Fixed foot of a six-axis welding arm. The waist reducer sits on top; cables enter behind and rise through the middle. Datum: sole z = 0, waist axis x = y = 0, x forward (mm).

- Stand: four M16 on a 290 square; Ø12 dowels at (145, −105) and (−145, 105).
- Reducer: Ø182 carrier at z = 235, eight M12 on Ø136, screwed from below.
- Cable pipe: concentric Ø96 flange at z = 227, four M4 on Ø82.
- Connector plate: 232 × 168 at x = −142; M5 at y = ±108, z = 48, 115, 182.
- Stop post: foot at z = 164, M12 at (±40, −175), Ø16 dowel between.
- Bottom cover: Ø298 about x = 7, four M5 on Ø280.
- Reducer's old grease: comes down a Ø6 hole in the pipe flange at (−41, 0), leaves at the rear by an M12 plug at y = 0, z = 219.
- Earth: M5 screw at (−119, 78, 170), reached from behind.
- Peak loads: 4 kN m overturning, 2.45 kN m twist, 14 kN sideways on the post at z = 306.
- Its weight loads no drive.
- 300 a year.

Since no axis carries this part, I choose iron for stiffness, damping and price, and sand casting for 300 a year.

The body is a bell, open below: Ø328 at the foot, Ø304 at the top, with walls of 20 mm, and of 16 mm round the window at the rear. The taper is also the draft. Under 4 kN m the wall sees only a few MPa. The open bottom lets the core out and a hex key in, so the eight M12 screws go up through 25 mm of roof.

One stepped bore centres both reducer and cable pipe, which keeps the pipe true to the waist axis. A box at the rear gives the connector plate a flat face and a 200 × 140 mm window.

The stop post gets a buttress of its own, hollowed from inside to avoid a heavy lump. Four feet carry the M16 bolts outside the wall, where they can be reached. Sole, seats and holes are milled; the rest stays as cast.

The part in build123d (millimetres):

```python
"""Base."""

from functools import cache
from math import acos, cos, radians, sin, tan
from typing import NamedTuple
from build123d import *

TOP, SIDE, FRONT = Plane.XY, Plane.XZ, Plane.YZ


class Level(NamedTuple):
    """A face parallel to a plane, which looks along the plane's normal (way 1) or against it (way -1)."""
    plane: Plane
    z: float
    way: int = 1

    def frame(self, u=0, v=0):
        return Plane(self.plane.from_local_coords((u, v, self.z)), self.plane.x_dir, self.plane.z_dir * self.way)

    def raised(self, height):
        return Level(self.plane, self.z + self.way * height, self.way)


class Flat(NamedTuple):
    """A machined face: all within the outline is taken off, from height above the level down to it."""
    level: Level
    outline: list
    height: float


class Bore(NamedTuple):
    """A stepped bore, (diameter, depth) from the mouth inward. Fits have a lead-in; cored is the hole as cast."""
    level: Level
    centre: tuple
    steps: list
    fits: tuple = ()
    cored: tuple = (0, 0)
    height: float = 0


class Holes(NamedTuple):
    """Holes that are "drilled" through, "tapped" blind, "tapped through", "reamed" or "countersunk"; seat is a spot face (diameter, height)."""
    level: Level
    points: list
    d: float
    depth: float
    kind: str = "drilled"
    seat: tuple = None


class Groove(NamedTuple):
    """The groove for an O-ring of that bore: round about the level's origin, or along an outline of the same length."""
    level: Level
    inside: float
    outline: list = None


def polar(radius, angle, centre=(0, 0)):
    return centre[0] + radius * cos(radians(angle)), centre[1] + radius * sin(radians(angle))


def ring(d, count, start=0, centre=(0, 0)):
    return [polar(d / 2, start + 360 * k / count, centre) for k in range(count)]


def grid(us, vs):
    return [(u, v) for u in us for v in vs]


def rect(u0, u1, v0, v1, r=0):
    return [(u0, v0, r), (u1, v0, r), (u1, v1, r), (u0, v1, r)]


def square(side, r=0, centre=(0, 0)):
    return rect(centre[0] - side / 2, centre[0] + side / 2, centre[1] - side / 2, centre[1] + side / 2, r)


PITCH = {3: 0.5, 4: 0.7, 5: 0.8, 6: 1, 8: 1.25, 10: 1.5, 12: 1.75, 14: 2, 16: 2}  # ISO 261
CORD, GROOVE_WIDTH, GROOVE_DEPTH = 2, 2.7, 1.5  # ISO 3601 face seals
DRAFT, STOCK, LEAD_IN, BLEND = 1.2, 3, 0.5, 2.2
CENTRE = (0, 0)
PLUG = (12, 10)  # flush socket plug for oil and grease


def zero_mark(level, point):
    """One of two marks that face each other across a joint when its axis stands at zero."""
    return Holes(level, [point], 3, 3)


def plug_port(level, point, length):
    """The thread for a plug, and the way behind it."""
    return Holes(level, [point], PLUG[0], PLUG[1] + 3, "tapped"), Holes(level, [point], 10, length)


class Reducer(NamedTuple):
    outside: float
    body: float
    spigot: float
    flange: float
    length: float
    carrier: float
    case_bolts: list
    case_hole: float
    carrier_bolts: list
    carrier_thread: int
    hollow: float
    seal: float
    gear: tuple = None  # the input gear's diameter and length


J1_REDUCER = Reducer(251, 199, 7, 76, 86, 182, ring(233, 15, 90)[1:], 11, ring(136, 8, 22.5), 12, 86, 104)
PLATE = 20
TOP_PLATE = 324
FOOT_BOLTS = grid((-145, 145), (-145, 145))
TOP_PLATE_TAPS = Holes(Level(TOP, PLATE), FOOT_BOLTS, 16, PLATE, "tapped through")
ROBOT_SEAT = Flat(TOP_PLATE_TAPS.level, square(TOP_PLATE), 5)  # faced after welding
PEDESTAL_DOWELS = Holes(ROBOT_SEAT.level, [(145, -105), (-145, 105)], 12, 14, "reamed")  # they bring the robot back to its taught place
FOOT, LUG_INNER, LUG_HEIGHT, LUG_TOP = 343, 55, 16, 28
BASE_PARTING, BASE_CEILING, BASE_ROOF, BASE_TOP, BASE_RIM = 7, 208, 230, 235, 4
SHELL_CENTRE = (7, 0)
SHELL = [(328, BASE_PARTING), (323, 130, 700), (304, BASE_ROOF, 6)]
SHELL_ROOM = [(288, -STOCK - 1), (283, 130), (268, BASE_CEILING, 14)]
BOX_REAR, BOX_FRONT, BOX_TOP, BOX_BLEND, BOX_HALF_WIDTHS = -142, -50, 205, 40, ((116, 116), (120, 140))
BASE_WINDOW = rect(-100, 100, 44, 184, 12)
BASE_SOLE = Flat(Level(TOP, 0, -1), square(FOOT + 6), STOCK)
BASE_DATUMS = [Flat(Level(FRONT, FOOT / 2 - 0.5), rect(y, y + 125, -5, 30), 5) for y in (-175, 50)]
BASE_SEAT = Flat(Level(TOP, BASE_TOP + BASE_RIM), square(210), STOCK)
BASE_REAR = Flat(Level(FRONT, BOX_REAR, -1), rect(-155, 155, 30, 245, 11), 4)
PIPE_FLANGE = 96
PIPE_FLANGE_HEIGHT = 3.5
PIPE_RECESS = 8
BASE_BORE = Bore(BASE_SEAT.level, CENTRE, [(J1_REDUCER.carrier, BASE_RIM), (PIPE_FLANGE, BASE_RIM + PIPE_RECESS), (62, 33)], (J1_REDUCER.carrier, PIPE_FLANGE), (54, 33))
FOOT_HOLES = Holes(Level(TOP, LUG_HEIGHT + 1), FOOT_BOLTS, 18, LUG_HEIGHT + 1, seat=(30, 12))
SOLE_DOWELS = PEDESTAL_DOWELS._replace(level=BASE_SOLE.level, depth=13)
BASE_TOOLING = Holes(Level(TOP, LUG_TOP), [(-112, -155), (-112, 155), (112, -155), (112, 155)], 6.6, LUG_TOP + STOCK)  # hold the casting on its fixture
J1_CARRIER_HOLES = Holes(Level(TOP, BASE_CEILING + 2, -1), J1_REDUCER.carrier_bolts, 13.5, 25, seat=(22, 3))
PIPE_HOLES = Holes(Level(TOP, 0, -1), ring(82, 4, 45), 4.5, PIPE_FLANGE_HEIGHT)
PIPE_TAPS = Holes(Level(TOP, BASE_TOP - PIPE_RECESS), PIPE_HOLES.points, 4, 10, "tapped")
PIPE_GROOVE = Groove(PIPE_TAPS.level, 67)
PANEL_TAPS = Holes(BASE_REAR.level, grid((-108, 108), (48, 115, 182)), 5, 12, "tapped")
PIPE_PORTS = PIPE_HOLES._replace(points=ring(82, 4, 180), d=6)
J1_OUTLET_DROP = Holes(PIPE_TAPS.level, PIPE_PORTS.points[:1], PIPE_PORTS.d, 8)
J1_OUTLET = plug_port(BASE_REAR.level, (0, 219), 100)
J1_STOP_RADIUS, POST_SHEET, POST_FOOT = 175, 25, 34
POST_HOLES = Holes(Level(SIDE, 1 - POST_FOOT, -1), grid((-40, 40), (POST_SHEET / 2,)), 13.5, POST_FOOT - 1, seat=(20, 3))
POST_DOWEL = Holes(Level(SIDE, 0), [(0, POST_SHEET / 2)], 16, 17, "reamed")
BUTTRESS, BUTTRESS_BAY, BAY_SPAN = rect(-64, 64, -194, -125, 8), rect(-46, 46, -176, -115, 10), (26, 118)
POST_SEAT = Flat(Level(TOP, 164), rect(-80, 80, -206, -162, 11), 4)
POST_TAPS = Holes(POST_SEAT.level, [(u, -J1_STOP_RADIUS) for u, _ in POST_HOLES.points], 12, 31, "tapped")
BUTTRESS_DOWEL = Holes(POST_SEAT.level, [(0, -J1_STOP_RADIUS)], POST_DOWEL.d, 24, "reamed")
J1_MARK = 35
BASE_MARK = zero_mark(Level(SIDE, 151), (J1_MARK, 216))
BASE_COVER = 298
BASE_FLOOR = 12
COVER_BOSS = 22
COVER_BOSS_TOP = 34
BASE_RECESS = Bore(BASE_SOLE.level, SHELL_CENTRE, [(BASE_COVER + 2, BASE_FLOOR)], cored=(256, BASE_FLOOR))
BASE_COVER_TAPS = Holes(Level(TOP, BASE_FLOOR, -1), ring(280, 4, 45, SHELL_CENTRE), 5, 10, "tapped")
BASE_EARTH_TAP = Holes(Level(FRONT, -119, -1), [(78, 170)], 5, 9, "tapped", (24, STOCK))
EARTH_BOSS, EARTH_BOSS_SPAN = rect(67, 89, 159, 220, 10), (-121, -98)


def corners(outline):
    """Each corner of an outline as (start, middle, end) of its arc; a sharp corner has no middle."""
    result = []
    for before, here, after in zip(outline[-1:] + outline[:-1], outline, outline[1:] + outline[:1]):
        point, radius = Vector(*here[:2]), here[2] if len(here) > 2 else 0
        back, on = (Vector(*before[:2]) - point).normalized(), (Vector(*after[:2]) - point).normalized()
        if radius:
            half = acos(back.dot(on)) / 2
            result.append((point + back * (radius / tan(half)), point + (back + on).normalized() * (radius / sin(half) - radius), point + on * (radius / tan(half))))
        else:
            result.append((point, None, point))
    return result


def sketch(plane, outline, level=0):
    """The face within an outline."""
    edges, arcs = [], corners(outline)
    for (start, middle, end), following in zip(arcs, arcs[1:] + arcs[:1]):
        if middle is not None:
            edges.append(Edge.make_three_point_arc(start, middle, end))
        edges.append(Edge.make_line(end, following[0]))
    return plane.offset(level) * Face(Wire(edges))


def inset(outline, distance):
    """The outline with every side moved inward."""
    turn = 1 if sum(a[0] * b[1] - b[0] * a[1] for a, b in zip(outline, outline[1:] + outline[:1])) > 0 else -1
    result = []
    for before, here, after in zip(outline[-1:] + outline[:-1], outline, outline[1:] + outline[:1]):
        point, radius = Vector(*here[:2]), here[2] if len(here) > 2 else 0
        a, b = (point - Vector(*before[:2])).normalized(), (Vector(*after[:2]) - point).normalized()
        point += Vector(-a.Y - b.Y, a.X + b.X) * (turn * distance / (1 + a.dot(b)))
        convex = 1 if a.cross(b).Z * turn > 0 else -1
        result.append((point.X, point.Y, max(radius - convex * distance, 1) if radius else 0))
    return result


def pad(plane, outline, start, end, mode=Mode.ADD):
    extrude(sketch(plane, outline, start), end - start, dir=plane.z_dir, mode=mode)


def disc(d, start, end, plane=TOP, centre=CENTRE, mode=Mode.ADD):
    add(Solid.make_cylinder(d / 2, end - start, Level(plane, start).frame(*centre)), mode=mode)


def lofted(plane, sections):
    """The solid through (level, outline) sections."""
    return Solid.make_loft([sketch(plane, outline, level).outer_wire() for level, outline in sections], ruled=True)


def drafted(plane, outline, start, end, parting, edges=(0, 0)):
    """A cast block that has this outline at the parting and tapers away from it; edges are the radii round its two ends."""
    widest = min(max(parting, start), end)
    block = lofted(plane, [(z, inset(outline, abs(z - widest) * tan(radians(DRAFT)))) for z in sorted({start, widest, end})])
    for level, radius in zip((start, end), edges):
        if radius:
            block = block.fillet(radius, [e for e in block.edges() if all(abs(plane.to_local_coords(e @ t).Z - level) < 1e-4 for t in (0, 0.5, 1))])
    return block


def revolved(profile, plane=TOP, centre=CENTRE):
    """The solid of a turned profile about the plane's normal."""
    section = sketch(Plane.XZ, [(d / 2, *rest) for d, *rest in profile])
    return Solid.revolve(section, 360, Axis.Z).transform_shape(Level(plane, 0).frame(*centre).reverse_transform)


def blend(builder, radius=BLEND):
    """Rounds the inside corners that a casting has so far."""
    body, normals = builder.part.solid(), {}
    for face in body.faces():
        for edge in face.edges():
            normals.setdefault(edge, []).append(face.normal_at(edge @ 0.5))
    turns = {edge: pair[0] - pair[-1] for edge, pair in normals.items()}
    fillet([edge for edge, turn in turns.items() if turn.length > 0.5 and body.is_inside(edge @ 0.5 + turn.normalized() * 0.2)], radius)


def face_off(*flats):
    for level, outline, height in flats:
        pad(level.plane, outline, *sorted((level.z, level.raised(height + 1).z)), Mode.SUBTRACT)


def bore(*bores):
    for item in bores:
        profile, top = [(0, item.height)], item.height
        for d, depth in item.steps:
            profile += [(d + 2 * LEAD_IN, top), (d, top - LEAD_IN)] if d in item.fits else [(d, top)]
            profile.append((d, -depth))
            top = -depth
        add(revolved(profile + [(0, top)], item.level.frame(*item.centre)), mode=Mode.SUBTRACT)


def pilot(holes):
    """Diameter and full depth of the drill that goes before a tap or reamer."""
    if holes.kind == "reamed":
        return round(holes.d - (0.2 if holes.d < 13 else 0.5), 1), holes.depth + 1
    return round(holes.d - PITCH[holes.d] + 0.01, 1), holes.depth + 2.5 * PITCH[holes.d]


def drill(*patterns):
    for holes in patterns:
        profile = [(0, holes.seat[1]), holes.seat, (holes.seat[0], 0)] if holes.seat else [(0, 0)]
        profile += [(2 * holes.d, 0), (holes.d, -holes.d / 2)] if holes.kind == "countersunk" else [(holes.d, 0)]
        profile.append((holes.d, -holes.depth))
        if holes.kind in ("tapped", "reamed"):
            d, depth = pilot(holes)
            profile += [(d, -holes.depth), (d, -depth), (0, -depth - 0.3 * d)]
        else:
            profile.append((0, -holes.depth - 0.3 * holes.d))
        add([revolved(profile, holes.level.frame(*point)) for point in holes.points], mode=Mode.SUBTRACT)


def pierce(points, d, start, end):
    add([Solid.make_cylinder(d / 2, end - start, Plane((u, v, start))) for u, v in points], mode=Mode.SUBTRACT)


def shifted(outline, centre):
    return [(u + centre[0], v + centre[1], *rest) for u, v, *rest in outline]


def groove_line(groove, outward=0):
    """The groove's middle line, or a line beside it."""
    plane, z, _ = groove.level
    if groove.outline:
        return sketch(plane, inset(groove.outline, -outward), z).outer_wire()
    return Wire.make_circle((groove.inside + CORD) / 2 + outward, plane.offset(z))


def seal_groove(groove):
    mouth = Face(groove_line(groove, GROOVE_WIDTH / 2), [groove_line(groove, -GROOVE_WIDTH / 2)])
    extrude(mouth, GROOVE_DEPTH, dir=-groove.level.frame().z_dir, mode=Mode.SUBTRACT)


@cache
def base_form():
    rear = BOX_REAR - BASE_REAR.height
    with BuildPart() as form:
        add(revolved([(0, BASE_PARTING), *SHELL, (0, BASE_ROOF)], centre=SHELL_CENTRE))
        split(bisect_by=FRONT.offset(rear))
        # Buttress under the stop post
        add(drafted(TOP, BUTTRESS, BASE_PARTING, POST_SEAT.level.z + STOCK, BASE_PARTING))
        # The reducer's seat
        add(revolved([(0, BASE_ROOF), (204, BASE_ROOF), (200, BASE_SEAT.level.z + STOCK), (0, BASE_SEAT.level.z + STOCK)]))
        blend(form)
        # Connector box, with a wide blend along each side
        add(lofted(TOP, [(z, [(rear, -back, 5), (BOX_FRONT, -front), (BOX_FRONT, front), (rear, back, 5)]) for z, (back, front) in zip((BASE_PARTING, BOX_TOP), BOX_HALF_WIDTHS)]))
        fillet([e for e in form.edges(Select.NEW) if e.bounding_box().size.Z > 20 and e.center().X > BOX_REAR + 12], BOX_BLEND)
        # Side ribs and four feet; the front ones have stock for the locating faces
        add(lofted(TOP, [(z, shifted(rect(-half, half, -d / 2 - 3, d / 2 + 3, 2), SHELL_CENTRE)) for (d, z, *_), half in zip(SHELL, (9, 6.8, 5))]))
        lug = rect(LUG_INNER, FOOT / 2, LUG_INNER, FOOT / 2, 14)
        foot = lofted(TOP, [(-STOCK, inset(lug, 0.3)), (BASE_PARTING, lug), (LUG_HEIGHT, inset(lug, 0.3)), (LUG_TOP, inset(lug, 9))])
        add([foot.rotate(Axis.Z, angle).translate((stock, 0, 0)) for angle, stock in ((0, 2), (90, 0), (180, 0), (270, 2))])
    return form.part


@cache
def base_room():
    with BuildPart() as room:
        add(revolved([(0, SHELL_ROOM[0][1]), *SHELL_ROOM, (0, BASE_CEILING)], centre=SHELL_CENTRE))
        split(bisect_by=FRONT.offset(BOX_REAR + 16))
        pad(FRONT, BASE_WINDOW, BOX_REAR - 10, BOX_FRONT)
        disc(BASE_BORE.cored[0], BASE_CEILING, BASE_SEAT.level.z + STOCK)
        add(drafted(TOP, BUTTRESS_BAY, *BAY_SPAN, BAY_SPAN[0], (5, 5)))
        pad(FRONT, EARTH_BOSS, *EARTH_BOSS_SPAN, Mode.SUBTRACT)
        pierce(BASE_COVER_TAPS.points, COVER_BOSS, BASE_PARTING, COVER_BOSS_TOP)
    return room.part


with BuildPart() as base:
    add(base_form())
    add(base_room(), mode=Mode.SUBTRACT)
    face_off(BASE_SOLE, BASE_SEAT, BASE_REAR, POST_SEAT, *BASE_DATUMS)
    bore(BASE_BORE, BASE_RECESS)
    drill(FOOT_HOLES, BASE_TOOLING, J1_CARRIER_HOLES, PIPE_TAPS, PANEL_TAPS, POST_TAPS, *J1_OUTLET, J1_OUTLET_DROP, BASE_MARK)
    drill(SOLE_DOWELS, BUTTRESS_DOWEL, BASE_COVER_TAPS, BASE_EARTH_TAP)
    seal_groove(PIPE_GROOVE)

result = base.part
```
